- Holds a front corner of a benchtop cabinet, and carries a glass door of up to 1.7 kg whose centre of mass is at most 180 mm from its hinge pins.
- Datum: left face x 0, front face y 0, bench z 0. The right corner is laid out in mirror image.
- Stands on the floor plate at z 25, with an M5 screw from below at (12, 17). The top cover's underside is at z 543.
- Side panel: inner face at x 2, held at y 17 and z 50, 146, 261 and 450.
- Up to z 197 a 2 mm flange of the front panel lies between side panel and post.
- Two hinge knuckles bear on the post at y 7. Each has two M3 threads at x 6.5, 8.5 mm above and below z 261 and z 450.
- A tie rod to the machine's main plate, at y 120, meets it at x 12, z 525.
- Xylene vapour; 300 a year.

The door's 17 N at 180 mm makes 3 N m, which is about 16 N at each hinge. On a solid section 16 × 20 mm that gives under 5 MPa, so the screws decide the size, not the load.

I saw the post from aluminium bar, 18 × 20 mm and 518 mm long, and mill and drill it from two sides and one end. A rebate 2 mm deep, up to z 202, takes the front panel's flange, so the side panel lies flat over its whole height. M4 threads for the panel run right across. The hinges' screws pass from behind through 3.4 mm holes, and a 4.5 mm hole takes the tie rod's screw. The foot has an M5 thread 14 mm deep.

All cross holes go through, and everything else is symmetrical about the middle of the 20 mm depth. Turned half round, the same piece therefore fits the other corner, and one drawing serves both. Anodising protects it.

CAD program (FreeCAD, mm):

```python
"""Corner post, as it stands at the left. x and z are the brief's; y 0 is the middle of the post's depth, at the brief's y 17."""

import math
import FreeCAD as App
import Part
from FreeCAD import Vector

HEIGHT = 545
SKIN = 2  # painted steel panels
SILL_Z = 202
FOOT_H, FLOOR_T = 17, 8
FLOOR_Z = FOOT_H + FLOOR_T
POST_W = 18
POST_D = 20
POST_SCREW_X, TIE_Z = 12, 525
HINGE_Z = (261, 450)
FRONT_SCREW_Z = (50, 146, *HINGE_Z)
PIVOT_X = 6.5
KNUCKLE_PITCH = 17
PITCH, CLEAR = {3: 0.5, 4: 0.7, 5: 0.8, 6: 1, 8: 1}, {3: 3.4, 4: 4.5, 5: 5.5}
UP = Vector(0, 0, 1)
RIGHT = Vector(1, 0, 0)
AHEAD = Vector(0, 1, 0)


def block(x, y, z):
    return Part.makeBox(abs(x[1] - x[0]), abs(y[1] - y[0]), abs(z[1] - z[0]), Vector(min(x), min(y), min(z)))


def rods(d, length, points, way=UP):
    """Cylinders that start at the points and run the way given."""
    return [Part.makeCylinder(d / 2, length, Vector(*p), way) for p in points]


def holes(shape, d, depth, points, way=UP, blind=False, tip=118):
    """Drilled holes; a blind one ends in the drill's point."""
    for rod in rods(d, depth, points, way):
        shape = shape.cut(rod)
    if blind:
        for p in points:
            shape = shape.cut(Part.makeCone(d / 2, 0, d / 2 / math.tan(math.radians(tip / 2)), Vector(*p) + way * depth, way))
    return shape


def tapped(shape, size, depth, points, way=UP, blind=True):
    """Threads at their major diameter; the tap drill of a blind one goes two pitches further."""
    shape = holes(shape, size, depth, points, way)
    if blind:
        shape = holes(shape, size - PITCH[size], depth + 2 * PITCH[size], points, way, True)
    return shape


part = block((SKIN, SKIN + POST_W), (-POST_D / 2, POST_D / 2), (FLOOR_Z, HEIGHT - SKIN))
part = part.cut(block((SKIN, 2 * SKIN), (-POST_D / 2, POST_D / 2), (FLOOR_Z, SILL_Z)))  # rebate for the lower front's flange
part = tapped(part, 4, POST_W, [(SKIN, 0, z) for z in FRONT_SCREW_Z], RIGHT, blind=False)
part = holes(part, CLEAR[3], POST_D, [(PIVOT_X, -POST_D / 2, z + s * KNUCKLE_PITCH / 2) for z in HINGE_Z for s in (-1, 1)], AHEAD)
part = holes(part, CLEAR[4], POST_D, [(POST_SCREW_X, -POST_D / 2, TIE_Z)], AHEAD)
part = tapped(part, 5, 14, [(POST_SCREW_X, 0, FLOOR_Z)])

result = part
Part.show(result)
```
